On a 6 mm ball screw of 1 mm lead runs a nut with a ring, 13.4 mm across and 6 mm thick, that has two trunnions of 3.95 mm along y, 17.8 mm over their ends, each on a square shoulder 5 mm wide, whose face is 6.7 mm from the axis. This part takes the ring's push to a pair of tendons, keeps the nut from turning and must not load the nut sideways. From the screw's axis, one tendon leaves forward at x 5 mm and the other backward at x 8 mm, each ending in a 2.4 mm bead; a fixed 4 mm guide rod stands parallel at x 9.5, y -5.5, for lined bushes 5.5 mm outside and 4 mm long. Either tendon pulls up to 450 N, at up to 75 mm/s, in dry air. The ring and screw are in place before this part goes on. Yearly number: 160.

The tendons pull beside the screw, and the guide rod has to take that moment. At worst it is 450 N x 8 mm. A boss 21 mm long holds a bush at each end, 17 mm between centres, so each sees 212 N, or 13 MPa.

The body is a fork, open on one side so that it slides over screw and ring. Two 4 mm slots take the trunnions, which can rock and slide in them, so the tendons load the nut along its axis only. A nut that turns meets the end of one slot only, as both are open on the same side. That end, the room's flat side against a corner of the shoulders, and the guide rod stop it after some 3 degrees. The screw's torque, 450 N x 1 mm / 2π = 72 N mm, bears on the rod 11 mm from the axis, which makes at least 6.5 N. In the worse sense of turning, the slot's end takes 5.5 N along x, 8.9 mm from the axis, and the flat side 10.8 N along y, 2.1 mm from it, which also balance about the rod. So 12 N sideways stays on the nut, under 3% of its load. The room for the ring has a radius of 6.85 mm, 0.15 more than the ring's, and is squared out at the trunnions for the shoulders, whose corners stand 7.15 mm from the axis.

In front the fork is closed by a 2.2 mm plate, 2.8 mm ahead of the ring. The forward tendon's bead lies in that gap. The other tendon passes back through the fork's wall, and its bead bears on the front face. Both holes are 1.2 mm.

It is milled from 7075 to keep the moving mass down.

The part in CadQuery (millimetres):

```python
"""Nut carrier. Holds both tendons by their beads. Two bushes in its boss lead their moment into the guide rod."""

import math
import cadquery as cq

SPREAD_PIN = 4
LEAD_IN = 0.3
SPREAD_BUSH = (SPREAD_PIN, 5.5, 4)
SPREAD_SEAT = SPREAD_BUSH[1]
BEAD_SEAT = 2.8  # diameter and depth of the room for a tendon's end bead of 2.4
TENDON_HOLE = 1.2
FLEXOR_AT, RETURN_AT, ROD_AT = 5, 8, (9.5, -5.5)  # from a screw's axis
SCREW_D = 6
NUT_NOSE = 6
RING_D, TRUNNION = 13.4, 4
CARRIER_R = 9.2
CARRIER_BOSS = 3.8
CARRIER_Z = (-13, -5, NUT_NOSE / 2 + BEAD_SEAT, 8)


def polar(r, degrees, centre=(0, 0)):
    return centre[0] + r * math.cos(math.radians(degrees)), centre[1] + r * math.sin(math.radians(degrees))


def bearing_of(a, b):
    return math.degrees(math.atan2(b[1] - a[1], b[0] - a[0]))


def outline(circles, z):
    """The wire of a belt round the circles; it passes a circle of negative radius on the inside."""
    normals = [bearing_of(a, b) - math.degrees(math.acos((a[2] - b[2]) / math.dist(a[:2], b[:2]))) for a, b in zip(circles, circles[1:] + circles[:1])]
    belt = cq.Workplane("XY", origin=(0, 0, z))
    for k, (u, v, r) in enumerate(circles):
        before, after = normals[k - 1], normals[k]
        sweep = (after - before) % 360 if r > 0 else -((before - after) % 360)
        start, middle, end = (polar(r, before + sweep * part, (u, v)) for part in (0, 0.5, 1))
        belt = belt.lineTo(*start) if k else belt.moveTo(*start)
        belt = belt.threePointArc(middle, end)
    return belt.close()


tail, low, high, top = CARRIER_Z
room, mouth = RING_D / 2 + 0.15, -TRUNNION / 2 - 0.5

# Body and the boss for the guide rod
carrier = outline([(0, 0, CARRIER_R), (5.5, -10, -2.1), (*ROD_AT, CARRIER_BOSS)], low).extrude(top - low)
carrier = carrier.cut(
    cq.Workplane("XY", origin=(-10, 0, low)).box(mouth + 10, 20, top - low, centered=(False, True, False))
)
carrier = carrier.union(cq.Workplane("XY", origin=(*ROD_AT, tail)).circle(CARRIER_BOSS).extrude(low - tail))

# Room for the ring and the screw, open towards -x
for r, to in ((room, high), (SCREW_D / 2 + 0.5, top)):
    carrier = carrier.cut(
        cq.Workplane("XY", origin=(-10, 0, low)).slot2D(20 + 2 * r, 2 * r).extrude(to - low)
    )
carrier = carrier.cut(
    cq.Workplane("XY", origin=(-10, 0, low))
    .box(10 + TRUNNION / 2 + 2.3, 2 * room, high - low, centered=(False, True, False))
    .edges("|Z")
    .fillet(2.1)
)

# Slot for the trunnions
carrier = carrier.cut(
    cq.Workplane("XZ").center(0.5 - 10, 0).slot2D(20 + TRUNNION, TRUNNION).extrude(10, both=True)
)

# Seat of the bushes, with a lead-in at both ends
carrier = carrier.cut(cq.Workplane("XY", origin=(*ROD_AT, tail)).circle(SPREAD_SEAT / 2).extrude(top - tail))
carrier = (
    carrier.edges("%CIRCLE")
    .filter(lambda e: abs(e.radius() - SPREAD_SEAT / 2) < 1e-4)
    .chamfer(LEAD_IN)
)

# Tendon holes
carrier = carrier.cut(
    cq.Workplane("XY", origin=(0, 0, low))
    .pushPoints([(FLEXOR_AT, 0), (RETURN_AT, 0)])
    .circle(TENDON_HOLE / 2)
    .extrude(top - low)
)

result = carrier
```
